Background: a robot's turret carries a small projection that strikes a sacrificial pin if the first axis overruns. The pin is meant to give way; this part isn't.

Requirements, measured from the machined face under the turret:
- Seat in cast aluminium: a 15 mm bore 10 mm deep, then M12 x 1.5 through to 23 mm.
- The pin's buffer, 9 mm across, lies on the same radius of 54 mm, from 3.5 to 14 mm below the face.
- The first contact comes between 170° and 172° of turret rotation each way, the pin standing opposite the dog's zero position.
- Blow: 6.5 kN sideways, from either side, without lasting bend.
- Fitted from below, where there is no room for a hexagon head.
- Yearly need: 300.

An 8 mm tip against the 9 mm buffer gives contact at 171°, so the tip's diameter follows from the angle. It is 10 mm long and overlaps the buffer by 6.5 mm.

The blow's middle lies 6.75 mm below the face: 6,500 × 6.75 / 50.3 mm³ = 870 MPa at the tip's root. That is about the yield of tempered bar, so the 42CrMo4 is hardened to 45 HRC after turning. A 1.5 mm radius relieves the root.

Aluminium is the weaker partner. A 14.9 mm pilot fills the bore and bears on its floor, which keeps the hardest pressure off the thread. Taking pilot and thread as one seat, 22.5 mm long and about 13 mm wide, its pressure peaks near 130 MPa, at the pilot's mouth. The thread holds the dog against tilting, with about 4 kN. The pilot has 0.1 mm of play because it isn't ground after hardening.

A 1.5 mm screwdriver slot across the tip replaces a head, and thread lock holds the dog.

The part in CadQuery (millimetres):

```python
"""Stop dog. Screwed into the turret with thread lock, against its shoulder. The wide pilot keeps the blow on its seat at 130 MPa.

Drawn tip up: z = 0 is the machined face under the turret, and +z points down in the robot."""

import cadquery as cq

DOG_SEAT = 23
DOG_PILOT = (15, 10)
DOG_TIP = (8, 10)
LEAD_IN = 0.5
DOG_THREAD_D = 12
STOP_BLEND = 1.5
DOG_RELIEF, DOG_SLOT = (9.8, 3), (1.5, 1.5)  # diameter and width; width and depth, for a screwdriver
DOG_PLAY = 0.1  # the pilot is hardened and not ground
DOG_PILOT_R, DOG_END = (DOG_PILOT[0] - DOG_PLAY) / 2, 0.5 - DOG_SEAT

body = (
    cq.Workplane("XZ")
    .moveTo(0, DOG_TIP[1])
    # tip
    .lineTo(DOG_TIP[0] / 2 - LEAD_IN, DOG_TIP[1])
    .lineTo(DOG_TIP[0] / 2, DOG_TIP[1] - LEAD_IN)
    .lineTo(DOG_TIP[0] / 2, STOP_BLEND)
    .tangentArcPoint((DOG_TIP[0] / 2 + STOP_BLEND, 0), relative=False)
    # pilot
    .lineTo(DOG_PILOT_R, 0)
    .lineTo(DOG_PILOT_R, 0.5 - DOG_PILOT[1])
    .lineTo(DOG_PILOT_R - 0.3, -DOG_PILOT[1])
    # thread relief
    .lineTo(DOG_RELIEF[0] / 2, -DOG_PILOT[1])
    .lineTo(DOG_RELIEF[0] / 2, -DOG_PILOT[1] - DOG_RELIEF[1])
    # shank
    .lineTo(DOG_THREAD_D / 2, -DOG_PILOT[1] - DOG_RELIEF[1])
    .lineTo(DOG_THREAD_D / 2, DOG_END + 1.2)
    .lineTo(DOG_THREAD_D / 2 - 1.2, DOG_END)
    .lineTo(0, DOG_END)
    .close()
    .revolve(360, (0, 0, 0), (0, 1, 0))
)

slot = (
    cq.Workplane("XY", origin=(0, 0, DOG_TIP[1]))
    .rect(DOG_TIP[0] + 1, DOG_SLOT[0])
    .extrude(-DOG_SLOT[1])
)

result = body.cut(slot)
```
